Operators refill a screw presenter by hand through an opening in its top. It needs a loose lid that keeps dust out and shows how many screws are left.

- Datum: middle of the knob, top of the sheet-metal cover.
- Opening: 88 wide, 40 long, its middle 7 in front of the knob; corners of 5 radius; sheet 1.2 thick.
- Screw heads on the cover end 40 in front of the knob and start 34 behind it.
- Below the opening, the hopper's side walls are 89 apart.
- Knob with an M4 stud 10 long, and an M4 nut 3.2 high.
- It must not slide off in vibration, and must lift off with one hand.
- 300 a year.

Seeing the screws calls for a transparent material, and acrylic mills well from plate. At this volume a mould isn't worth buying.

The lid rests by its own weight. A flange 96 x 62 and 2 thick lies on the cover. It overlaps the opening by 4 at the sides and front and by 18 at the rear, and stops short of the screw heads.

A plug below it, 87.2 x 39.2 and 4 deep, enters the opening with 0.4 of play all round. That stops the lid from wandering in vibration, yet it lifts straight out. The plug is set 7 forward, like the opening, and also clears the hopper's walls.

The knob's hole is 4.5 and passes through both steps. With 6 of acrylic and a 3.2 nut, the 10 mm stud is used almost fully.

The part in build123d (millimetres):

```python
"""Feeder lid."""

from build123d import *

UP = (0, 0, 1)
CUT = Mode.SUBTRACT


def pair(half, middle=0):
    return (middle - half, middle + half)


PITCH = {2.5: 0.45, 3: 0.5, 4: 0.7, 5: 0.8, 6: 1, 8: 1.25, 10: 1.5}
CLEAR = {2.5: 2.9, 3: 3.4, 4: 4.5, 5: 5.5, 6: 6.6, 8: 9}
COUNTERBORE = {2.5: 5, 3: 6, 4: 8, 5: 10, 8: 14}
COUNTERSINK = {3: 6.8, 4: 9.1, 5: 11.3}
LID_SIZE = (96, 62)
LID_Y = 125
LID_OPENING = (88, 40)
OPENING_Y = 118


def patch(u, v, radius=0, mode=Mode.ADD):
    """A rectangle between limits, in a sketch."""
    with Locations((sum(u) / 2, sum(v) / 2)):
        if radius:
            RectangleRounded(abs(u[1] - u[0]), abs(v[1] - v[0]), radius, mode=mode)
        else:
            Rectangle(abs(u[1] - u[0]), abs(v[1] - v[0]), mode=mode)


def outline(corners, mode=Mode.ADD):
    """A polygon in a sketch; a corner's third number is its radius."""
    with BuildSketch() as shape:
        area = sum(a[0] * b[1] - b[0] * a[1] for a, b in zip(corners, [*corners[1:], corners[0]]))
        Polygon(*[c[:2] for c in (corners if area > 0 else corners[::-1])], align=None)
        for u, v, radius in [c for c in corners if len(c) > 2]:
            fillet(shape.vertices().sort_by_distance((u, v, 0))[0], radius)
    add(shape.sketch, mode=mode)


def turned(profile):
    """A solid of revolution about z from (radius, z) corners."""
    with BuildPart() as part:
        with BuildSketch(Plane.XZ):
            outline(profile)
        revolve(axis=Axis.Z)
    return part.part


def hole(points, way, d, depth, kind="drill", blind=False, head=None, sink=0, pitch=None):
    """Holes that open toward way. kind: drill, ream, bore or tap; head: a counterbore's diameter and depth; sink: the diameter of a 90 degree countersink."""
    r, top = d / 2, 0
    profile = [(0, 0)]
    if head:
        profile, top = [(0, 1), (head[0] / 2, 1), (head[0] / 2, -head[1])], -head[1]
    profile += [(sink / 2, top), (r, top - sink / 2 + r)] if sink else [(r, top)]
    profile.append((r, -depth))
    if blind and kind == "tap":  # the tap drill runs three pitches on
        pitch = pitch or PITCH[d]
        r, depth = (d - pitch) / 2, depth + 3 * pitch
        profile += [(r, 3 * pitch - depth), (r, -depth)]
    profile.append((0, -depth - (0.3 * 2 * r if blind and kind != "bore" else 0)))
    with Locations(*[Plane(p, z_dir=way) for p in points]):
        add(turned(profile), mode=CUT)


def clearance(points, way, m, depth, head=0, sunk=False):
    hole(points, way, CLEAR[m], depth, head=(COUNTERBORE[m], head) if head else None, sink=COUNTERSINK[m] * sunk if sunk else 0)


w, l = LID_OPENING
with BuildPart() as part:
    with BuildSketch():
        RectangleRounded(*LID_SIZE, 7)
    extrude(amount=2)
    with BuildSketch():
        patch(pair(w / 2 - 0.4), pair(l / 2 - 0.4, OPENING_Y - LID_Y), 4.6)
    extrude(amount=-4)
    clearance([(0, 0, 2)], UP, 4, 6)

result = part.part
```
